Where a robot's cable harness leaves the upper arm at the elbow, this part closes the pocket in the casting and holds the end of a 38 mm woven conduit. The pocket is a teardrop: at its floor, a round end 92 mm across, and a 42 mm one centred 56 mm below it. The casting's draft narrows it by 0.6 mm a side at the rim. Two M4 threads lie 38 mm either side of the large end's centre, on seats 25.5 mm below the rim, in a recess 88 mm across that is cut 1.5 mm into the floor round the same centre. Between them, eight screw heads on a 68 mm circle rise 9.6 mm from the same level. The conduit's mouth is centred 6 mm above that centre and 20 mm outside the rim, and its axis dips 28° toward the narrow end. A bundle 30 mm thick must pass on into the arm. The load is about 10 N of hanging leads, swinging with the elbow. Quantity: 80 a year.

The slanted socket decides the process. In a mould it would need a side core, which 80 pieces a year don't repay, so the part is printed from PA12 powder.

A 4 mm plate follows the teardrop 2 mm inside its outline at the floor. Near the narrower rim this is a gap of about 1.4 mm, which leaves room for the casting's scatter. It sits 2 mm below the rim, so it clears the screw heads by about 10 mm. Two 11 mm posts reach down to the threaded seats. Their counterbores leave 4 mm under the screw heads, so short M4 screws clamp solid nylon and don't bend the plate. Posts of 12 mm would span 88 mm, the full width of the recess, and a print that is slightly large wouldn't seat. At 11 mm they span 87 mm, which leaves 0.5 mm at each side, and still have a 1.5 mm wall round the counterbores.

The socket is 39 mm in bore and 20 mm deep, with a 3.5 mm wall. Behind it the bore narrows to 32 mm: a shoulder for the conduit, and a way through for the bundle. The collar runs on behind the plate, 36 mm long in all, so the slanted cut leaves no feather edge.

The socket's shape alone doesn't keep the conduit from being pulled out: the bore is smooth and 1 mm wider than the sleeve, and the shoulder only stops it going in. So the conduit's last 20 mm are bonded in with flexible polyurethane adhesive, which fills the 0.5 mm all round. Over some 2400 mm² the 10 N load is then only 0.004 MPa. The bond is made before the leads are drawn through, so that none of them sticks, and clamp and conduit are replaced together.

The model, in build123d:

```python
"""Elbow clamp, as it lies in the upper arm; the origin is on the shoulder's axis.
The pocket's large end is centred on x = 0, z = 570, and its narrow end points to -Z. Its rim lies in y = -130, and it opens toward -Y."""

import math
from collections import namedtuple
from build123d import *

WAYS = {"+X": (1, 0, 0), "-X": (-1, 0, 0), "+Y": (0, 1, 0), "-Y": (0, -1, 0), "+Z": (0, 0, 1), "-Z": (0, 0, -1)}
LOW, HIGH = (Align.CENTER, Align.CENTER, Align.MIN), (Align.CENTER, Align.CENTER, Align.MAX)
HERE = Location()


def at(x=0, y=0, z=0, way="+Z"):
    """A place on a face; its own z points out of the metal, along way."""
    return Plane((x, y, z), x_dir=(0, 1, 0) if "X" in way else (1, 0, 0), z_dir=WAYS[way]).location


def pair(place, width=0, height=0):
    return [place * Pos(i * width / 2, i * height / 2) for i in (-1, 1)]


def lifted(places, by):
    return [place * Pos(0, 0, by) for place in places]


PITCH = {3: 0.5, 4: 0.7, 5: 0.8, 6: 1, 8: 1.25, 10: 1.5, 12: 1.75, 16: 2}
TAP_DRILL = {3: 2.5, 4: 3.3, 5: 4.2, 6: 5, 8: 6.8, 10: 8.5, 12: 10.2, 16: 14}
CLEAR = {3: 3.4, 4: 4.5, 5: 5.5, 6: 6.6, 8: 9, 10: 11, 12: 13.5, 16: 18}
SINK = {4: 8, 5: 10, 6: 11, 8: 15, 10: 18}  # counterbores for ISO 4762 heads
FLAT_HEAD = {6: 13.44}  # ISO 10642
LEAD_IN = 0.5  # chamfer of every spigot, seat and shaft end
STOCK = 3  # machining allowance on castings
RUN_OUT = 3  # pitches of drilled hole beyond a blind thread
Facing = namedtuple("Facing", "place width height stock", defaults=(STOCK,))
Bore = namedtuple("Bore", "place d depth cored fit", defaults=(0, False))
Pocket = namedtuple("Pocket", "place width height radius depth")
Undercut = namedtuple("Undercut", "place outside d width")  # the back of a flange
Drilled = namedtuple("Drilled", "places d depth")
Sunk = namedtuple("Sunk", "places d depth")
Gauged = namedtuple("Gauged", "places d depth")  # blind and reamed, for a pin of the zeroing gauge
Countersunk = namedtuple("Countersunk", "places m depth")
Tapped = namedtuple("Tapped", "places m depth through fine", defaults=(False, 0))  # fine: the pitch, where it isn't the coarse one


def thread_of(f):
    """The tap drill and the pitch of a tapped hole."""
    return (f.m - f.fine, f.fine) if f.fine else (TAP_DRILL[f.m], PITCH[f.m])


def machine(*features):
    """Cuts the features from the piece that is being built."""
    for f in features:
        if isinstance(f, Facing):
            with Locations(f.place):
                Box(f.width, f.height, f.stock + 1, align=LOW, mode=Mode.SUBTRACT)
        elif isinstance(f, Bore):
            edge = LEAD_IN if f.fit else 0.0
            wall = [(f.d + 2 * edge, 0), (f.d, -edge)] if f.fit else [(f.d, 0)]
            add(f.place * spun([(0, 0), *wall, (f.d, -f.depth), (0, -f.depth)]), mode=Mode.SUBTRACT)
        elif isinstance(f, Pocket):
            with BuildSketch(f.place) as mouth:
                RectangleRounded(f.width, f.height, f.radius)
            extrude(mouth.sketch, -f.depth, mode=Mode.SUBTRACT)
        elif isinstance(f, Undercut):
            add(f.place * spun([(f.d, 0), (f.outside + 2, 0), (f.outside + 2, -f.width), (f.d, -f.width)]), mode=Mode.SUBTRACT)
        elif isinstance(f, Tapped):
            core, pitch = thread_of(f)
            end = f.depth + RUN_OUT * pitch
            floor = [(0, -f.depth)] if f.through else [(core, -f.depth), (core, -end), (0, -end)]
            with Locations(*f.places):
                add(spun([(0, 0), (f.m, 0), (f.m, -f.depth), *floor]), mode=Mode.SUBTRACT)
        elif isinstance(f, Gauged):
            with Locations(*f.places):
                add(spun([(0, 0), (f.d, 0), (f.d, -f.depth), (0, -f.depth - 0.3 * f.d)]), mode=Mode.SUBTRACT)
        elif isinstance(f, Countersunk):
            mouth, hole = FLAT_HEAD[f.m], CLEAR[f.m]
            with Locations(*f.places):
                add(spun([(0, 0), (mouth, 0), (hole, (hole - mouth) / 2), (hole, -f.depth), (0, -f.depth)]), mode=Mode.SUBTRACT)
        else:
            with Locations(*f.places):
                Cylinder(f.d / 2, f.depth, align=HIGH, mode=Mode.SUBTRACT)


def spun(outline):
    """A solid of revolution about z, from (diameter, z) corners."""
    with BuildPart() as solid:
        with BuildSketch(Plane.XZ) as half:
            Polygon(*[(d / 2, z) for d, z in outline], align=None)
        revolve(half.sketch, Axis.Z)
    return solid.part


def rod(place, d, length, mode=Mode.ADD):
    with Locations(place):
        Cylinder(d / 2, length, align=LOW, mode=mode)


def block(xs, ys, zs, mode=Mode.ADD):
    with Locations((min(xs), min(ys), min(zs))):
        Box(*(abs(b - a) for a, b in (xs, ys, zs)), align=Align.MIN, mode=mode)


def outline(place, points, radius=0):
    """A polygon with rounded corners."""
    area = sum(a[0] * b[1] - a[1] * b[0] for a, b in zip(points, [*points[1:], points[0]]))
    with BuildSketch() as sketch:
        Polygon(*(points if area > 0 else points[::-1]), align=None)
        if radius:
            fillet(sketch.vertices(), radius)
    return place * sketch.sketch


Reducer = namedtuple("Reducer", "flange_d flange body_d inner outer hub proud case_circle case_count case_m hub_circle hub_count hub_m bore")
ELBOW_REDUCER = Reducer(133, 16, 113, 30, 10, 86, 6, 123, 16, 5, 68, 8, 8, 30)  # cycloidal, size 25N


def output_face(reducer):
    return reducer.flange + reducer.outer + reducer.proud


UPPER_ARM = 570  # from the shoulder's axis to the elbow's, on which the pocket's large end is centred
GLAND_BORE = 34
CONDUIT_D = 38
ArmHub = namedtuple("ArmHub", "z d outer inner reducer face pocket_d floor tail tail_d")
ELBOW_SEAT = -58
ELBOW_HUB = ArmHub(UPPER_ARM, 154, -130, -74, ELBOW_REDUCER, ELBOW_SEAT - output_face(ELBOW_REDUCER), 92, -106, -56, 42)
SPOT = 1.5
ELBOW_CLAMP_HOLES = pair(at(0, ELBOW_HUB.floor + SPOT, UPPER_ARM, "-Y"), 76)


def teardrop(hub, y, margin=0):
    """The outline of a hub's pocket, at the level y."""
    big, small = hub.pocket_d / 2 - margin, hub.tail_d / 2 - margin
    way = math.copysign(1, hub.tail)
    sine = (big - small) / abs(hub.tail)
    cosine = math.sqrt(1 - sine * sine)
    touch = [(big * cosine, way * big * sine), (small * cosine, hub.tail + way * small * sine)]
    with BuildSketch() as sketch:
        Circle(big)
        with Locations((0, hub.tail)):
            Circle(small)
        add(outline(HERE, [*touch, *[(-x, z) for x, z in touch[::-1]]]))
    return at(0, y, hub.z, "-Y") * sketch.sketch


def between(a, b):
    """A place at a that looks to b, and the distance."""
    way = Vector(b) - Vector(a)
    return Plane(a, z_dir=way).location, way.length


ELBOW_MOUTH, ELBOW_THROAT = (0, -150, UPPER_ARM + 6), (0, -115, UPPER_ARM - 60)
CLAMP_WALL, CLAMP_SOCKET, CLAMP_COLLAR = 4, 20, 36
hub = ELBOW_HUB
mouth = ELBOW_MOUTH
throat = ELBOW_THROAT
holes = ELBOW_CLAMP_HOLES
cap = 60
backed = True

place, length = between(mouth, throat)
with BuildPart() as clamp:
    extrude(teardrop(hub, hub.outer + 2, 2), -CLAMP_WALL)
    with BuildPart() as socket:
        rod(place, CONDUIT_D + 2 * CLAMP_WALL, length + 10)
        extrude(teardrop(hub, hub.outer + 2 + CLAMP_WALL, 2), 60, mode=Mode.INTERSECT)
    if backed:
        rod(place, CONDUIT_D + 2 * CLAMP_WALL, CLAMP_COLLAR)
    for hole in holes:
        rod(hole, 11, hole.position.Y - hub.outer - 2)  # 0.5 clear of the recess's wall
    block((-70, 70), (-200, -90), (hub.z + cap, hub.z - math.copysign(100, hub.tail)), Mode.SUBTRACT)
    rod(place * Pos(0, 0, -30), CONDUIT_D + 1, 30 + CLAMP_SOCKET, Mode.SUBTRACT)  # the conduit is bonded in here
    rod(place, GLAND_BORE - 2, length + 10, Mode.SUBTRACT)
    machine(Drilled(lifted(holes, 4), CLEAR[4], 4), Sunk(lifted(holes, 64), SINK[4], 60))

result = clamp.part
```
